- Holds down a 13.5 kg battery in a mobile robot, and keeps it from sliding sideways.
- Datum: the floor's top face, and the battery's middle.
- The battery is 260 mm wide and its top is 212 mm up. A tray already holds it front and rear.
- Its handles run across the top on the middle line, 14 mm wide. The sockets are in front of them.
- M4 threads in the floor: 148 mm to each side, 31 mm behind the middle.
- Foam pads, 6 mm thick and 30 mm long, press on the battery 110 mm to each side. They should be squeezed by about 2 mm.
- Load: a bump that throws the battery up with 130 N beyond its weight.
- It must come off from above when the battery is changed. 200 a year.

One strip over the top does both jobs. It is 30 × 3 mm steel, laser-cut and folded four times, feet first, then coated.

The legs stand 1 mm off each side of the case, so they stop it sliding but still drop over it easily. The top's underside is 216.1 mm above the floor. That leaves 4.1 mm over the battery, and the 6 mm pads are squeezed by 1.9 mm.

Because the pads press close to the legs, the strip bends little: 65 N × 22.5 mm = 1.5 N m, which is 33 MPa in a section modulus of 45 mm³. Centred on the floor's threads, the strip clears the handles by 9 mm.

The feet turn outward, so both screws are reached from above. Their holes are 5.5 mm for M4, to allow for the error of four folds and a welded floor.

CAD program (build123d, mm):

```python
"""Battery strap.

x runs across, y to the rear, z up. The origin lies on the floor's top face, midway between the two threads: 31 mm behind the battery's middle.
"""

import math
from collections import namedtuple
from build123d import *

UP = (0, 0, 1)
FRONT = (0, -1, 0)
REAR = (0, 1, 0)
SIDES = (1, -1)  # the robot's left, then its right
ENDS = (Location(), Rot(0, 0, 180))  # front, then rear
FLIP = Rot(180, 0, 0)
CLEAR = {3: 3.4, 4: 4.5, 5: 5.5, 6: 6.6, 8: 9}  # ISO 273, medium
HOLE_PLAY = 1.5  # oversize of the holes in pieces that are screwed to a weldment
STEEL_T = 4
TUB_Z, TUB_X, TUB_Y, CHASSIS_TOP = 24, 200, 135, 235
SHELF_Z = 100
PLATE_TOP = CHASSIS_TOP + STEEL_T
CASTER_X = 162
CASTER_Y = 210
CASTER_PLATE_T = 3
CASTER_HOLES = 48
WHEEL_D, WHEEL_W, WHEEL_X = 150, 40, 174
AXLE_Z = WHEEL_D / 2
RIM_RECESS = 3.5
OUTPUT_X = 204
OUTPUT_CIRCLE = 31.5
HUB_END = WHEEL_X + WHEEL_W - RIM_RECESS
GEARBOX_L = 84
MOTOR_L = 76
BRAKE_L = 28
GEARBOX_X = OUTPUT_X - GEARBOX_L
MOTOR_X = GEARBOX_X - MOTOR_L
BRAKE_X = MOTOR_X - BRAKE_L
GEARBOX_HOLES = 58
MOTOR_CIRCLE = 70
MOTOR_FLANGE_T = 5
BRAKE_CIRCLE = 46
BRAKE_SUNK = 3.5
ENCODER_EARS = 44
ENCODER_EAR_T = 2
CARRIER_X = 170
CARRIER_T = 36
CARRIER_H = 76
LUG_H = 60
TAIL_H = 24
GUIDE_X = CARRIER_X - CARRIER_T / 2
GUIDE_Y = 66
BUSH_FLANGE_T = 3
SPRING_FITTED = 60
BUFFER_H = 10
CARRIER_TOP = AXLE_Z + CARRIER_H / 2
TAIL_Z = CARRIER_TOP - LUG_H
SPRING_Z = CARRIER_TOP + BUSH_FLANGE_T
SPRING_TOP = SPRING_Z + SPRING_FITTED
TRAVEL = TAIL_Z - (TUB_Z + STEEL_T + BUFFER_H)
BUMP_Z = TAIL_Z + TAIL_H + TRAVEL + BUFFER_H
SKIRT_X = 223
SKIRT_Y = 291
SKIRT_T = 2
SKIRT_SCREW_Y, SKIRT_SCREW_Z = (-40, -170), 222
PANEL_Z = 157
PANEL_HOLES = (222, 60)
PANEL_T = 2
BUMPER_Z = 66
RAIL_WALL = 2.5
CHARGE_Z = 130
CHARGE_HOLES = 120
LIDAR_Y = -236
LIDAR_Z = 190
LIDAR_HOLES = 40
THIN_T = 2
SPACER_X = 140
SPACER_Y = 118
COVER_X = 226
COVER_Y = 298
COVER_T = 3
FLOOR_Z, FRONT_TOP, REAR_TOP = 280, 567, 615
SEAM_Y = (-78, 110)
TIE_Y = -125
TIE_Z = 483
DRAFT = 1  # the walls lean in to leave the forming tool
FLOOR_T = 4
FLOOR_TOP = FLOOR_Z + FLOOR_T
GAP_H = FLOOR_Z - PLATE_TOP
DOT_X, DOT_Z = 121, 313
SONAR_Z = 498
SONAR_Y = -289.5
SONAR_PLATE = (166, 104)
SCANNER_Z = 268
SCANNER_W = 50
SCANNER_BODY = 36
GUARD_BASE = 4
GUARD_WALL = 3.5
GUARD_SCREW_Y = 19
GUARD_SCREW_Z = 291
GUARD_DRAFT = 1
GUARD_W = SCANNER_W + 0.1 + 2 * GUARD_WALL
GUARD_PIN_Z = GUARD_BASE + SCANNER_BODY / 2
GUARD_SEAT = 1.7
CONTROLLER_AT = (-139, 195)
AERIAL_AT = (-115, 262)
REAR_STOP_AT = (155, 185)
TUBE = 25
POST_X = 120
POST_Y = 90
DECK_EAR_X = 182
DECK_EAR_Y = -135
DECK_TOP = FRONT_TOP - COVER_T
COMPUTER_Y = -150
COMPUTER_Z = 440
ARCH_X = 175
ARCH_FOOT = 36
ARCH_SCREW_X = 150
ARCH_ROWS = 22
BATTERY_Y = 134
BATTERY_SIZE = (260, 168, 210)
STRAP_Y, STRAP_W, STRAP_T, STRAP_FOOT = 165, 30, 3, 26
PAD_T = 6
PAD_SQUEEZE = 1.9
BATTERY_TOP = FLOOR_TOP + THIN_T + BATTERY_SIZE[2]
FAN_X = 55
FAN_Z = 548
FAN_HOLES = 71.5
TOWER_Y = -117
FLANGE_T = 6
FOOT_CIRCLE = 160
CAP_CIRCLE = 76
SHELL_T = 1.5
TOWER_PLATE_T = 3
PILLAR_R, PILLAR_H = 106, 50
SOCKET_PLATE_Z = DECK_TOP + PILLAR_H
LAMPS = 5
LAMP_R = 125
HOLDER_HOLES = 44
HEAD_Z = 1569
HEAD_TOP = 1700
WINDOWS = 6
BEZEL_AT = 162
BOARD_T = 1.6
BOARD_PITCH = (70, 70)
BOARD_X = 87
BOARD_Z = 148
BOARD_PILLAR = 14
BOARD_HOLES = [(k * BOARD_PITCH[0], e * BOARD_PITCH[1] / 2) for k in (-1, 0, 1) for e in (-1, 1)]
RAIL_X = -11
RAIL_Z = 159
RAIL_L = 270


def at(x, y, z, normal=UP, across=None):
    """A place whose z axis is the normal."""
    return Location(Plane((x, y, z), x_dir=across or ((0, 1, 0) if abs(normal[0]) > 0.9 else (1, 0, 0)), z_dir=normal))


def grid(home, dx, dy, z=0):
    """The corners of a rectangle about a place."""
    return [home * Pos(x, y, z) for x in sorted({-dx / 2, dx / 2}) for y in sorted({-dy / 2, dy / 2})]


def ring(home, radius, count, z=0, start=0):
    """Places round a circle, the first toward -y."""
    return [home * Rot(0, 0, start + 360 * k / count) * Pos(0, -radius, z) for k in range(count)]


def both_ends(places):
    return [end * place for end in ENDS for place in places]


def on_cover(wall, along, z, depth=0):
    """A place on the outside of the module's leaning wall: "front", "rear", or a side (1 or -1)."""
    turn, reach = {"front": (0, COVER_Y), "rear": (180, COVER_Y), 1: (90, COVER_X), -1: (-90, COVER_X)}[wall]
    return Rot(0, 0, turn) * Pos(along, -reach, FLOOR_Z) * Rot(90 - DRAFT, 0, 0) * Pos(0, z - FLOOR_Z, -depth)


AXLES = [at(0, 0, AXLE_Z, (s, 0, 0)) for s in SIDES]
GUIDES = [Pos(s * GUIDE_X, 0, 0) * end * Pos(0, GUIDE_Y, 0) for s in SIDES for end in ENDS]  # left rear, left front, right rear, right front
PERCHES = [g * Pos(0, TUB_Y - STEEL_T - GUIDE_Y, BUMP_Z) for g in GUIDES]
CASTERS = grid(Pos(0, 0, SHELF_Z), 2 * CASTER_X, 2 * CASTER_Y)
SPACERS = [Pos(s * SPACER_X, k * SPACER_Y, PLATE_TOP) for s in SIDES for k in (-1, 0, 1)]
PANEL = at(0, SKIRT_T + PANEL_T - SKIRT_Y, PANEL_Z, FRONT)
CHARGER = at(0, SKIRT_Y - SKIRT_T, CHARGE_Z, REAR)
LIDARS = both_ends([Pos(0, LIDAR_Y, LIDAR_Z)])
BOARD = at(BOARD_X, STEEL_T - TUB_Y - BOARD_PILLAR, BOARD_Z, FRONT)
DIN_RAIL = at(RAIL_X, TUB_Y, RAIL_Z, REAR, (-1, 0, 0))
TOWER = Pos(0, TOWER_Y, 0)
FOOT = TOWER * Pos(0, 0, DECK_TOP)
SOCKET_PLATE = TOWER * Pos(0, 0, SOCKET_PLATE_Z)
HEAD, COLUMN_CAP, LID = (TOWER * Pos(0, 0, z) for z in (HEAD_Z, HEAD_Z - FLANGE_T, HEAD_TOP - SHELL_T))
BALLAST_PLATE = at(0, TOWER_Y - POST_Y - TUBE / 2, FLOOR_TOP, FRONT)
SONAR = at(0, SONAR_Y, SONAR_Z, FRONT)
SONAR_STANDS = TOWER_Y - POST_Y - TUBE / 2 - FLOOR_T - SONAR_Y
ARCH, STRAP, TRAY = Pos(0, SEAM_Y[1], FLOOR_TOP), Pos(0, STRAP_Y, FLOOR_TOP), Pos(0, BATTERY_Y, FLOOR_TOP)
GUARDS = [on_cover(s, 0, SCANNER_Z) * Rot(0, 0, 90 - 90 * s) for s in SIDES]
TIES = [on_cover(s, s * TIE_Y, TIE_Z, COVER_T) * Rot(0, 0, 90 - 90 * s) for s in SIDES]
FANS = [on_cover("rear", s * FAN_X, FAN_Z, COVER_T) for s in SIDES]
CRADLE, AERIAL, REAR_STOP = (Pos(*spot, REAR_TOP) for spot in (CONTROLLER_AT, AERIAL_AT, REAR_STOP_AT))
HOLDERS = ring(SOCKET_PLATE, LAMP_R, LAMPS, TOWER_PLATE_T, start=180)
BEZELS = ring(HEAD, BEZEL_AT, WINDOWS, TOWER_PLATE_T)
PILLARS = ring(FOOT, PILLAR_R, LAMPS)
EARTHS = [*[Pos(-75, y, FLOOR_TOP) for y in (25, 10, -5)], *ring(FOOT, 72, 1, FLANGE_T, start=-120), ring(SOCKET_PLATE, 85, 1, start=-135)[0] * FLIP]  # paint is masked under the lugs
Unit = namedtuple("Unit", "place size holes sockets")
FOOT_T = 3
DRIVER = Unit(at(-64, -TUB_Y, 155, FRONT), (116, 90, 34), (128, 56), {
    "plus": (-44, 28), "minus": (-24, 28), "left motor": (24, -28), "right motor": (-24, -28), "counts": (0, 28), "bus": (24, 10), "stop": (-44, 0)})
COMPUTER = Unit(at(-POST_X - TUBE / 2 - FLOOR_T, COMPUTER_Y, COMPUTER_Z, (-1, 0, 0), UP), (146, 92, 48), (158, 74), {
    "power": (55, -20), "driver": (-33, 25), "board": (-11, 25), "front lidar": (11, 25), "service": (33, 25), "rear lidar": (55, 25),
    "router": (-55, 25), "battery": (-44, -20)})
EDGE_COUPLER = Unit(Pos(52, -230, SHELF_Z + STEEL_T) * Rot(0, 0, 90), (44, 20, 14), (56, 0), {"edge": (11, 0), "relay": (-11, 0)})
INVERTER = Unit(Pos(0, TOWER_Y, FLOOR_TOP), (190, 126, 62), (202, 100), {"plus": (75, -20), "minus": (75, 25), "mains": (-75, -35), "earth": (-75, 35)})
ROUTER = Unit(Pos(-180, TOWER_Y, FLOOR_TOP) * Rot(0, 0, 90), (96, 64, 28), (108, 0), {"link": (32, 14), "left scanner": (32, -14), "right scanner": (8, 14), "dock": (-24, -18), "aerial": (-24, 0)})
LAMP_CONTACTORS = [Unit(Pos(174, y, FLOOR_TOP) * Rot(0, 0, 90), (52, 40, 56), (64, 0), {"in": (15, 10), "out": (-15, 10), "control": (0, -10)}) for y in (-136, -214)]
MAIN_FUSE = Unit(Pos(176, -58, FLOOR_TOP) * Rot(0, 0, 90), (52, 40, 30), (64, 0), {"in": (16, 0), "base": (-15, 10), "lamps": (-15, -10)})
BATTERY = Unit(TRAY * Pos(0, 0, THIN_T), BATTERY_SIZE, None, {"plus": (95, -62), "minus": (-95, -62), "inverter": (-70, -62), "remote": (0, -62),
                                                              "charge": (70, -62), "data": (-24, -62), "release": (24, -62)})
CHARGE_POST, FUSE_POST_X = Pos(*BATTERY.sockets["charge"], BATTERY_SIZE[2]), 12
CHARGE_FUSE = Unit(BATTERY.place * CHARGE_POST * Pos(-FUSE_POST_X, 0, 0), (44, 20, 14), None, {"in": (-FUSE_POST_X, 0)})
BALLASTS = [Unit(BALLAST_PLATE * Pos(50 * (k - 2), 82, FLOOR_T) * Rot(0, 0, 90), (126, 40, 26), (138, 0), {"in": (-45, -9), "on": (-45, 9), "lamp": (40, 0)}) for k in range(LAMPS)]


def feet(*units):
    return [place for unit in units for place in grid(unit.place, *unit.holes, FOOT_T)]


Screws = namedtuple("Screws", "standard d length places")
CAP, BUTTON, SUNK = "ISO4762", "ISO7380", "ISO10642"
BOLT_SQUARE = MOTOR_CIRCLE / math.sqrt(2)
BRAKE_HOLES, ENCODER_HOLES = ring(Location(), BRAKE_CIRCLE / 2, 3, start=90), grid(Location(), 0, ENCODER_EARS)
OUTPUT_HOLES = ring(Location(), OUTPUT_CIRCLE / 2, 4, start=45)
WASHER_T, LUG_T = 1, 1
SCREWS = {
    "Caster screw": Screws(CAP, 6, 12, [p * FLIP for c in CASTERS for p in grid(c, CASTER_HOLES, CASTER_HOLES, -CASTER_PLATE_T)]),
    "Gearbox screw": Screws(CAP, 5, 20, [p for a in AXLES for p in grid(a, GEARBOX_HOLES, GEARBOX_HOLES, CARRIER_X)]),
    "Motor screw": Screws(CAP, 4, 12, [p * FLIP for a in AXLES for p in grid(a, BOLT_SQUARE, BOLT_SQUARE, GEARBOX_X - MOTOR_FLANGE_T)]),
    "Brake screw": Screws(CAP, 3, 30, [a * p * Pos(0, 0, BRAKE_X + BRAKE_SUNK) * FLIP for a in AXLES for p in BRAKE_HOLES]),
    "Encoder screw": Screws(BUTTON, 3, 6, [a * p * Pos(0, 0, BRAKE_X - ENCODER_EAR_T) * FLIP for a in AXLES for p in ENCODER_HOLES]),
    "Wheel screw": Screws(BUTTON, 5, 16, [a * p * Pos(0, 0, HUB_END) for a in AXLES for p in OUTPUT_HOLES]),
    "Lower rod screw": Screws(BUTTON, 8, 16, [g * Pos(0, 0, TUB_Z) * FLIP for g in GUIDES]),
    "Upper rod screw": Screws(BUTTON, 8, 16, [g * Pos(0, 0, SPRING_TOP + STEEL_T) for g in GUIDES]),
    "Perch screw": Screws(CAP, 6, 12, [p * at(0, STEEL_T, z, REAR) for p in PERCHES for z in (22, SPRING_TOP - BUMP_Z - 18)]),
    "Driver screw": Screws(CAP, 4, 8, feet(DRIVER)),
    "Computer screw": Screws(CAP, 4, 8, feet(COMPUTER)),
    "Coupler screw": Screws(CAP, 4, 8, feet(EDGE_COUPLER)),
    "Rail screw": Screws(BUTTON, 4, 6, grid(DIN_RAIL, RAIL_L - 50, 0, 1)),
    "Board screw": Screws(BUTTON, 3, 6, [BOARD * Pos(x, y, BOARD_T) for x, y in BOARD_HOLES]),
    "Lidar screw": Screws(BUTTON, 3, 8, [p * FLIP for lidar in LIDARS for p in grid(lidar, LIDAR_HOLES, LIDAR_HOLES, -THIN_T)]),
    "Lidar bracket screw": Screws(BUTTON, 4, 6, [p * FLIP for lidar in LIDARS for p in grid(lidar, 104, 36, CHASSIS_TOP - THIN_T - LIDAR_Z)]),
    "Lower spacer screw": Screws(CAP, 8, 16, [p * Pos(0, 0, -STEEL_T) * FLIP for p in SPACERS]),
    "Upper spacer screw": Screws(CAP, 8, 16, [p * Pos(0, 0, GAP_H + FLOOR_T) for p in SPACERS]),
    "Top plate screw": Screws(BUTTON, 6, 12, both_ends(grid(Pos(0, -192, PLATE_TOP), 2 * TUB_X - 38, 70))),
    "Skirt screw": Screws(BUTTON, 4, 8, both_ends([at(s * SKIRT_X, y, SKIRT_SCREW_Z, (s, 0, 0)) for s in SIDES for y in SKIRT_SCREW_Y])),
    "Bumper nose screw": Screws(BUTTON, 4, 8, both_ends(grid(at(0, -SKIRT_Y - RAIL_WALL, BUMPER_Z, FRONT), 100, 0))),
    "Bumper side screw": Screws(BUTTON, 4, 8, both_ends([at(s * (SKIRT_X + RAIL_WALL), y, BUMPER_Z, (s, 0, 0)) for s in SIDES for y in (-95, -165)])),
    "Panel screw": Screws(BUTTON, 3, 6, grid(PANEL, *PANEL_HOLES, PANEL_T + SKIRT_T)),
    "Charger screw": Screws(BUTTON, 4, 10, grid(CHARGER, CHARGE_HOLES, 0, SKIRT_T)),
    "Floor unit screw": Screws(CAP, 4, 8, feet(INVERTER, ROUTER, *LAMP_CONTACTORS, MAIN_FUSE)),
    "Ballast screw": Screws(CAP, 4, 8, feet(*BALLASTS)),
    "Earth screw": Screws(CAP, 4, 6, [p * Pos(0, 0, LUG_T) for p in EARTHS]),
    "Charge fuse screw": Screws(CAP, 4, 16, [CHARGE_FUSE.place * Pos(FUSE_POST_X, 0, CHARGE_FUSE.size[2])]),
    "Strap screw": Screws(CAP, 4, 8, grid(STRAP, BATTERY_SIZE[0] + STRAP_FOOT + 10, 0, STRAP_T)),
    "Arch foot screw": Screws(CAP, 4, 10, grid(ARCH, 2 * ARCH_X + ARCH_FOOT + 6, 0, FLOOR_T)),
    "Sonar plate screw": Screws(BUTTON, 4, 8, grid(SONAR, SONAR_PLATE[0] + 26, 40, THIN_T - SONAR_STANDS)),
    "Deck screw": Screws(SUNK, 6, 20, grid(FOOT, 170, 2 * POST_Y)),
    "Column foot screw": Screws(CAP, 6, 16, ring(FOOT, FOOT_CIRCLE / 2, 6, FLANGE_T, start=30)),
    "Head screw": Screws(CAP, 6, 10, ring(HEAD, CAP_CIRCLE / 2, 6, TOWER_PLATE_T, start=30)),
    "Front cover screw": Screws(BUTTON, 4, 10, [on_cover("front", s * DOT_X, DOT_Z, -WASHER_T) for s in SIDES]),
    "Rear cover screw": Screws(BUTTON, 4, 10, [on_cover("rear", s * DOT_X, DOT_Z, -WASHER_T) for s in SIDES]),
    "Cover deck screw": Screws(BUTTON, 4, 10, [Pos(s * x, y, FRONT_TOP + WASHER_T) for x, y in ((DECK_EAR_X, DECK_EAR_Y), (138, -5)) for s in SIDES]),
    "Cover arch screw": Screws(BUTTON, 4, 10, grid(Pos(0, SEAM_Y[1], REAR_TOP), 2 * ARCH_SCREW_X, ARCH_ROWS, WASHER_T)),
    "Cover side screw": Screws(BUTTON, 4, 10, [on_cover(s, s * 80, GUARD_SCREW_Z, -WASHER_T) for s in SIDES]),
    "Cover tie screw": Screws(BUTTON, 4, 10, [t * Pos(0, 0, COVER_T + WASHER_T) for t in TIES]),
    "Guard screw": Screws(BUTTON, 4, 10, [on_cover(s, y, GUARD_SCREW_Z, -GUARD_SEAT) for s in SIDES for y in (-GUARD_SCREW_Y, GUARD_SCREW_Y)]),
    "Scanner screw": Screws(BUTTON, 4, 12, [g * at(e * (GUARD_W / 2 + (GUARD_PIN_Z - GUARD_BASE + 4) * math.tan(math.radians(GUARD_DRAFT))), 0, GUARD_PIN_Z, (e, 0, 0)) for g in GUARDS for e in (-1, 1)]),
    "Fan screw": Screws(BUTTON, 4, 35, [p for f in FANS for p in grid(f, FAN_HOLES, FAN_HOLES, COVER_T)]),
    "Cradle screw": Screws(BUTTON, 4, 12, grid(CRADLE, 60, 0, 3)),
    "Socket plate screw": Screws(BUTTON, 4, 10, [p * Pos(0, 0, PILLAR_H + TOWER_PLATE_T) for p in PILLARS]),
    "Lamp holder screw": Screws(BUTTON, 3, 8, [p for h in HOLDERS for p in grid(h, HOLDER_HOLES, 0, 4)]),
    "Bezel screw": Screws(BUTTON, 4, 8, [p * FLIP for b in BEZELS for p in grid(b * Pos(0, 12.5, 0), 64, 0, -TOWER_PLATE_T)]),
    "Lid screw": Screws(BUTTON, 4, 6, ring(LID, BEZEL_AT - 12.5, WINDOWS, SHELL_T)),
}


def holes(places, d, home, reach=14):
    """Through holes in the piece that stands at home."""
    with Locations(*[home.inverse() * place for place in places]):
        Cylinder(d / 2, 2 * reach, mode=Mode.SUBTRACT)


def clearance(home, *names, reach=14, wide=False):
    for name in names:
        holes(SCREWS[name].places, SCREWS[name].d + HOLE_PLAY if wide else CLEAR[SCREWS[name].d], home, reach)


def bent(plane, thickness, radius, *middle):
    """The section of a bent sheet, from the corners of its middle line and the inside radius."""
    with BuildSketch(plane) as section:
        with BuildLine():
            FilletPolyline(*middle, radius=radius + thickness / 2)
        trace(line_width=thickness)
    return section.sketch


x, low = BATTERY_SIZE[0] / 2 + 1 + STRAP_T / 2, STRAP_T / 2
high = BATTERY_TOP - FLOOR_TOP + PAD_T - PAD_SQUEEZE + STRAP_T / 2
with BuildPart() as strap:
    extrude(bent(Plane.XZ, STRAP_T, STRAP_T, (-x - STRAP_FOOT, low), (-x, low), (-x, high), (x, high), (x, low), (x + STRAP_FOOT, low)), STRAP_W / 2, both=True)
    clearance(STRAP, "Strap screw", wide=True)

result = strap.part
```
